The lead screw of a micro servo moves a slider with an M1 x 0.25 thread, 4.2 mm long and 0.8 mm in its core, right up to the inside of the housing's rear wall. Forward from that face, the slider needs thread from 0.6 to 14.5 mm, a 1.05 mm front bearing lies at 14.5 to 15.5 mm, and a gear 1.2 mm long with a 0.69 mm bore starts at 15.8 mm. The rear wall is 0.75 mm thick with a 0.60 mm hole and takes 1.1 N of thrust both ways with 0.1 mm of end play, against a retainer outside it, 0.95 mm long with a 0.44 ±0.03 mm bore. The screw goes in from the front, through the slider, turns at up to 19,200 rpm with 0.27 N mm near a printed carbon track, and must survive being bent by 0.1 mm; 100,000 a year.

Everything behind the thread has to pass through the slider's 0.8 mm core, so the thrust shoulder is 0.78 mm across. It bears on the inside of the wall. A 0.55 mm journal runs through the hole, and its end stops the retainer: 0.85 mm from shoulder to stop, less 0.75 mm of wall, gives the end play.

The tip is 0.45 mm. A retainer bored at the top of its band would be loose on it, so the tip is pinched behind the retainer into two ears 0.2 mm thick.

In front, a plain length of 1.0 mm diameter runs in the bearing, and its step to a 0.75 mm knurled seat stops the gear.

I use 304 stainless wire at the thread's blank size. One heading blow forms the stepped gear end, thread and knurl are rolled, and only the rear end is turned. Rolling wastes no metal and leaves the surface hard against bending. A dry PTFE dip lubricates without throwing oil on the track.

The model, in build123d:

```python
"""Lead screw. Z runs to the rear from the middle of the housing's length; the inside of the rear wall is at Z = 7.15."""

from math import pi
from build123d import *

LEAD_IN = 0.1
END_PLAY = 0.1  # across the rear wall alone, which takes the thrust both ways and swells by 0.01 in damp air
GEAR_T = 0.9
GEAR_HUB_L = 0.3
HUB_GAP = 0.3
HOUSING_L = 16
ROOM_X, ROOM_L = -0.1, 14.5  # between the end walls, along the screw: 0.6 of overrun at each end of the stroke
BEARING_BOSS_L = 0.35
SPOT_X = 7.9
THREAD_D = 1
SEAT_D, STUB_L, TIP_D, TIP_L = 0.75, 0.35, 0.45, 2.3
THRUST_D, THRUST_L, STEP_L = 0.78, 0.3, 0.2  # the shoulder passes through the nut and bears on the inside of the rear wall
JOURNAL_D = 0.55  # runs through the rear wall, and its end stops the retainer
STAKE_T, STAKE_L = 0.2, 0.3  # the tip is pinched to two ears behind the retainer
RETAINER_L = 0.95
SHOULDER_X, RETAINER_X = ROOM_X + ROOM_L / 2 - END_PLAY / 2, SPOT_X + END_PLAY / 2
TIP_X = RETAINER_X + TIP_L
BEARING_X = -HOUSING_L / 2 - BEARING_BOSS_L
HUB_X = BEARING_X - HUB_GAP
GEAR_X = HUB_X - GEAR_HUB_L - GEAR_T
THREAD_X1 = SHOULDER_X - THRUST_L - STEP_L


def screw_gear_end():
    """Half section of the lead screw from the gear's seat to its shoulder, as (radius, length along the housing)."""
    front = GEAR_X - STUB_L
    return [(0, front), (SEAT_D / 2 - LEAD_IN, front), (SEAT_D / 2, front + LEAD_IN), (SEAT_D / 2, HUB_X), (THREAD_D / 2, HUB_X)]


staked = True

with BuildPart() as screw:
    with BuildSketch(Plane.XZ):
        Polygon(*screw_gear_end(), (THREAD_D / 2, THREAD_X1), (THRUST_D / 2, THREAD_X1 + STEP_L), (THRUST_D / 2, SHOULDER_X), (JOURNAL_D / 2, SHOULDER_X),
                (JOURNAL_D / 2, RETAINER_X), (TIP_D / 2, RETAINER_X), (TIP_D / 2, TIP_X - LEAD_IN), (TIP_D / 2 - LEAD_IN, TIP_X), (0, TIP_X), align=None)
    revolve(axis=Axis.Z)
    if staked:
        pinch = Plane.XY.offset(RETAINER_X + RETAINER_L)
        with BuildSketch(pinch):
            Circle(TIP_D)
        extrude(amount=STAKE_L, mode=Mode.SUBTRACT)
        with BuildSketch(pinch):
            SlotCenterToCenter(pi * (TIP_D**2 - STAKE_T**2) / (4 * STAKE_T), STAKE_T)
        extrude(amount=STAKE_L)

result = screw.part
```
